This cover closes the output end of a robot joint motor and carries torque, side load and up to 55 W of heat from the gear hub into the host's bracket. Heights are from its seat on an 80 mm case ring with a 69.8 mm register, 1.2 mm deep: the 44 mm hub's face is at 1.7 mm, with eight M2.5 threads on a 40.4 mm circle from 22.5°; a 37 mm bearing stands up to 3.2 mm; a 34 mm flange turns in the middle, its face at 7.5 mm; leads up to 1.6 mm high, spread over 18 mm at the coils, leave at 0°, out to 38.4 mm radius, over the 8 mm wide tongue of a plastic guide, which lies 0.1 to 1 mm below the seat from 30 to 34.8 mm radius and needs a gap in any spigot there; and a 1.5 x 8 mm splice, its top at 0.1 mm, lies at 26 mm radius and 135°. The bracket has a 50 mm bore and eight M3 screws on a 74 mm circle from 22.5°, four M2.5 case screws come up on the same circle from 45°, and the joint sees 11 N m and 800 N across the flange; 3,000 a year.

Heat and threads both want solid aluminium, so I turn the cover from 6061-T6 and mill both faces, then anodise it black. The plate is 3.5 mm thick, with a 47 mm boss, 2 mm high, that enters the bracket's bore and gives the hub screws 2.2 mm of metal under their heads. A 37.03 mm bore pilots on the bearing, and its lip stays 0.05 mm clear, so the cover seats on the hub and not on the bearing.

Seven pockets, 1.5 mm deep, take out weight. The ribs between them run to the M3 threads, and lobes keep metal round the case screws. The eighth sector stays plain: the lead way is cut 1.7 mm deep from below, and a pocket over it would leave 0.3 mm. The splice gets its own relief, 1 mm deep. A spigot of 69.7 mm centres the case ring.

The part in CadQuery (millimetres):

```python
"""Front cover."""

from math import asin, cos, degrees, radians, sin
import cadquery as cq

CLEAR_D = {2: 2.2, 2.5: 2.7, 3: 3.2}
LEAD_IN = 0.3  # chamfer on spigots, seats and tapped mouths
EDGE = 0.2  # broken edges
MAIN_D = 37
MAIN_PILOT_D = MAIN_D + 0.03
MAIN_LIP_PLAY = 0.05
CASE_D = 80
CASE_BORE = 68.2
FRONT_T = 3.5
REGISTER_D, SPIGOT_PLAY, SPIGOT_H = 69.8, 0.1, 1
RIM_PCD = 74
MOUNT_M, MOUNTS, MOUNT_START = 3, 8, 22.5
CASE_M = 2.5
CASE_SCREWS = 4
CASE_START = 45
BOSS_D, BOSS_H, COVER_BORE = 47, 2, 34.6
POCKET_R0, POCKET_R1, POCKET_H, RIB_W = 24.5, 37.5, 1.5, 3.2
POCKET_CORNER, POCKET_BLEND, LOBE_R, LOBE_BLEND = 3, 0.5, 2.8, 2.2
HUB_M = 2.5
HUB_SCREWS = 8
HUB_PCD = 40.4
HUB_CBORE_D = 5
HUB_CBORE_H = 1.6
HUB_RECESS_D, HUB_RECESS_H, LINK_RELIEF_D, LINK_RELIEF_H = 44.4, 1.7, 49, 0.5
WAY_R = 38.4
WAY_W = 8.3
WAY_CORNER = 1.6
FAN_W, FAN_FROM, FAN_TO, FAN_CORNER = 20, 19, 32.5, 2.5
SPLICE_RELIEF_L, SPLICE_RELIEF_W, SPLICE_RELIEF_H = 20, 5, 1
MAIN_PROUD = 1.5
SPLICE_R = 26
SPLICE_ANGLE = 135


def polar(r, angle):
    return r * cos(radians(angle)), r * sin(radians(angle))


def profile(*corners):
    """The (radius, z) outline of a turned piece, from corners (diameter, z) or (diameter, z, chamfer)."""
    places, outline = [cq.Vector(c[0] / 2, c[1]) for c in corners], []
    for k, corner in enumerate(corners):
        here, sides = places[k], (places[k - 1], places[(k + 1) % len(places)])
        outline += [here + (side - here).normalized() * corner[2] for side in sides] if len(corner) == 3 else [here]
    return [(p.x, p.y) for p in outline]


MAIN_LIP_Z = HUB_RECESS_H + MAIN_PROUD + MAIN_LIP_PLAY  # the cover seats on the hub, not on the bearing
FRONT_PROFILE = profile(
    (CASE_BORE, -SPIGOT_H), (REGISTER_D - SPIGOT_PLAY, -SPIGOT_H, LEAD_IN), (REGISTER_D - SPIGOT_PLAY, 0), (CASE_D, 0, EDGE / 2),
    (CASE_D, FRONT_T, 2 * EDGE), (BOSS_D, FRONT_T), (BOSS_D, FRONT_T + BOSS_H, LEAD_IN), (COVER_BORE, FRONT_T + BOSS_H, EDGE),
    (COVER_BORE, MAIN_LIP_Z), (MAIN_PILOT_D, MAIN_LIP_Z), (MAIN_PILOT_D, HUB_RECESS_H, LEAD_IN), (HUB_RECESS_D, HUB_RECESS_H),
    (HUB_RECESS_D, LINK_RELIEF_H, LEAD_IN), (LINK_RELIEF_D, LINK_RELIEF_H), (LINK_RELIEF_D, 0, EDGE), (CASE_BORE, 0))


def pocket(lobed):
    """One pocket of the front face, about +x; a lobed one leaves metal round a case screw."""
    half = 180 / MOUNTS
    a0, a1 = (half - degrees(asin(RIB_W / 2 / r)) for r in (POCKET_R0, POCKET_R1))
    floor = cq.Workplane("XY", origin=(0, 0, FRONT_T - POCKET_H))
    body = (
        floor.moveTo(*polar(POCKET_R0, -a0))
        .lineTo(*polar(POCKET_R1, -a1))
        .threePointArc((POCKET_R1, 0), polar(POCKET_R1, a1))
        .lineTo(*polar(POCKET_R0, a0))
        .threePointArc((POCKET_R0, 0), polar(POCKET_R0, -a0))
        .close()
        .extrude(POCKET_H)
        .edges("|Z")
        .fillet(POCKET_CORNER)
    )
    if lobed:
        lobe = cq.Workplane("XY").center(RIM_PCD / 2, 0).circle(LOBE_R).extrude(FRONT_T + 1)
        body = (
            body.cut(lobe)
            .edges("|Z")
            .filter(lambda e: abs(e.Center().y) < LOBE_R + EDGE and e.Center().x > POCKET_R1 - 1)
            .fillet(LOBE_BLEND)
        )
    return body.faces("<Z").edges().fillet(POCKET_BLEND)


cover = cq.Workplane("XZ").polyline(FRONT_PROFILE).close().revolve(360, (0, 0, 0), (0, 1, 0))

# Seven pockets; the eighth sector roofs the leads
for k in range(1, MOUNTS):
    cover = cover.cut(pocket(lobed=k % 2).rotate((0, 0, 0), (0, 0, 1), 360 / MOUNTS * k))
face = cover.faces("|Z").faces(">Z[-2]").val()
rims = [e for w in face.innerWires() if len(w.Edges()) > 1 for e in w.Edges()]
cover = cover.newObject(rims).chamfer(EDGE)

# Mounting threads, and threads for the case screws
for m, count, start in ((MOUNT_M, MOUNTS, MOUNT_START), (CASE_M, CASE_SCREWS, CASE_START)):
    cover = (
        cover.faces(">Z")
        .workplane(offset=-BOSS_H, origin=(0, 0, 0))
        .polarArray(RIM_PCD / 2, start, 360, count)
        .cskHole(m, m + 2 * LEAD_IN, 90)
    )
cover = (
    cover.faces(">Z")
    .workplane(origin=(0, 0, 0))
    .polarArray(HUB_PCD / 2, MOUNT_START, 360, HUB_SCREWS)
    .cboreHole(CLEAR_D[HUB_M], HUB_CBORE_D, HUB_CBORE_H)
)

# Room for the leads and the star splice
# The way for the leads, along +x out over the case ring
way = (
    cq.Workplane("XY", origin=(FAN_FROM, 0, 0))
    .box(WAY_R - FAN_FROM, WAY_W, 2 * HUB_RECESS_H, centered=(False, True, True))
    .edges("|Z")
    .fillet(WAY_CORNER)
)
# Where the leads spread out to the coils
fan = (
    cq.Workplane("XY", origin=(FAN_FROM, 0, 0))
    .box(FAN_TO - FAN_FROM, FAN_W, HUB_RECESS_H, centered=(False, True, False))
    .edges("|Z")
    .fillet(FAN_CORNER)
)
splice_relief = (
    cq.Workplane("XY")
    .center(*polar(SPLICE_R, SPLICE_ANGLE))
    .slot2D(SPLICE_RELIEF_L, SPLICE_RELIEF_W, SPLICE_ANGLE + 90)
    .extrude(SPLICE_RELIEF_H)
)
cover = cover.cut(way).cut(fan).cut(splice_relief)

result = cover
```
